- Short shaft that takes the drive from a bevel wheel amidships to a spur gear at the side of a sewer crawler.
- Positions run outward from the crawler's middle plane.
- Bevel wheel: bore 10 mm with a slot for a 3 mm key, bore starting at 17 mm and hub ending at 29.5 mm. Its teeth load the shaft at 17 mm with 370 N. An M3 set screw in its hub, at 24 mm and a quarter turn from the key, bears on the plain shaft and keeps the wheel from sliding off the inner end.
- Inner bearing 12 x 21 x 5 mm, from 29.5 to 34.5 mm.
- Spur gear: bore 12 mm with a slot for a 4 mm key, from 34.5 to 42.8 mm.
- Outer bearing 12 x 21 x 5 mm, from 44 to 49 mm.
- Peak torque 6 N m, both ways, at 38 rpm.
- Runs in grease; no seal touches it.
- 80 a year.

Everything sits on one axis, so this is a turned piece with two milled key seats. No seal runs on it, so it needs no hard track, and 303 stainless that cuts freely is enough.

The bevel wheel overhangs the inner bearing. At the outer end of its key seat the moment is 370 N x 11.2 mm = 4.1 N m. The cut 10 mm section has about 80 mm³ there, so it bends with 52 MPa. Torsion adds 6 N m/178 mm³ = 34 MPa. Both are modest for this steel.

The diameters fall toward the inner end, from a 14.6 mm collar to 12 and then 10 mm. The spur gear and the inner bearing can therefore slide on over the bevel's seat. The collar fills the space between the gear and the outer bearing, less 0.1 mm of end play, so no ring or clip is needed. Bearing and gear seats are 12.01 mm for a light press.

The part in build123d (millimetres):

```python
"""Cross shaft."""

from math import acos, atan2, cos, dist, pi, sin
from build123d import *

PRESS = 0.02
END_PLAY = 0.1
BEARINGS = {"Thrust": (8, 22, 11), "6701": (12, 18, 4), "6707": (35, 44, 5), "6800": (10, 19, 5), "6801": (12, 21, 5), "6901": (12, 24, 6), "6804": (20, 32, 7), "6805": (25, 37, 7)}
COVER_X = 44
SEAT_X = 29.5
GEAR_B = 7
GEAR_HUB = 1.3
GEAR_X = SEAT_X + BEARINGS["6801"][2]
AXLE_D = 12
COLLAR_D = 14.6
KEY_W = 4
KEY_SINK = 2.5
SEAT_D = AXLE_D + PRESS / 2
GEAR_KEY_L, WHEEL_KEY_L, BEVEL_KEY = 8, 10, (3, 1.8)
GEAR_KEY_X = GEAR_X + END_PLAY + GEAR_KEY_L / 2
BEVEL_SEAT_D = 10
BEVEL_X = 17


def side(x):
    """A face that looks toward +x; its points are (y, z)."""
    return Plane.YZ.offset(x)


def cut(plane, sketch, depth):
    """A pocket of that outline; a negative depth goes the way the face looks."""
    extrude(plane * sketch, amount=depth, dir=-plane.z_dir, mode=Mode.SUBTRACT)


def outline(points):
    """A polygon; a third number rounds that corner."""
    with BuildSketch() as s:
        Polygon(*[p[:2] for p in points], align=None)
        for x, y, r in (p for p in points if len(p) == 3):
            fillet(s.vertices().sort_by_distance((x, y, 0))[0], r)
    return s.sketch


def turn(profile, mode=Mode.ADD):
    """Revolves (diameter, z) points about z; a third number rounds that corner."""
    revolve(Plane.XZ * outline([(p[0] / 2, *p[1:]) for p in profile]), axis=Axis.Z, mode=mode)


def hull(*circles):
    """The outline round circles (x, y, radius), listed anticlockwise."""
    pairs = list(zip(circles, circles[1:] + circles[:1]))
    normals = [atan2(b[1] - a[1], b[0] - a[0]) - acos((a[2] - b[2]) / dist(a[:2], b[:2])) for a, b in pairs]
    on = lambda c, angle: (c[0] + c[2] * cos(angle), c[1] + c[2] * sin(angle))
    with BuildSketch() as s:
        with BuildLine():
            for k, (a, b) in enumerate(pairs):
                start, end = normals[k - 1], normals[k]
                ThreePointArc(on(a, start), on(a, start + (end - start) % (2 * pi) / 2), on(a, end))
                Line(on(a, end), on(b, end))
        make_face()
    return s.sketch


def key_seat(z, length, shaft=AXLE_D, width=KEY_W, sink=KEY_SINK):
    """A round-ended P9 seat on the +x side of a shaft."""
    ends = (length - width) / 2
    cut(side(shaft / 2 + 1), hull((0, z - ends, (width - PRESS) / 2), (0, z + ends, (width - PRESS) / 2)), sink + 1)


def gear_collar(start, bearing, stock=0):
    """Behind the gear, the collar that bears on the outer bearing."""
    return [(SEAT_D, start), (COLLAR_D, start), (COLLAR_D, bearing - END_PLAY), (SEAT_D + 2 * stock, bearing - END_PLAY)]


BEVEL_KEY_X = (BEVEL_X + SEAT_X) / 2

end, start = COVER_X + BEARINGS["6801"][2], BEVEL_X + 0.2
with BuildPart() as p:
    seat = [(BEVEL_SEAT_D - 0.8, start), (BEVEL_SEAT_D, start + 0.4), (BEVEL_SEAT_D, SEAT_X), (AXLE_D - 0.6, SEAT_X), (SEAT_D, SEAT_X + 0.3)]
    turn([(0, start), *seat, *gear_collar(GEAR_X + GEAR_HUB + GEAR_B, COVER_X), (SEAT_D, end - 0.5), (AXLE_D - 1, end), (0, end)])
    key_seat(GEAR_KEY_X, GEAR_KEY_L)
    key_seat(BEVEL_KEY_X, WHEEL_KEY_L, BEVEL_SEAT_D, *BEVEL_KEY)

result = p.part
```
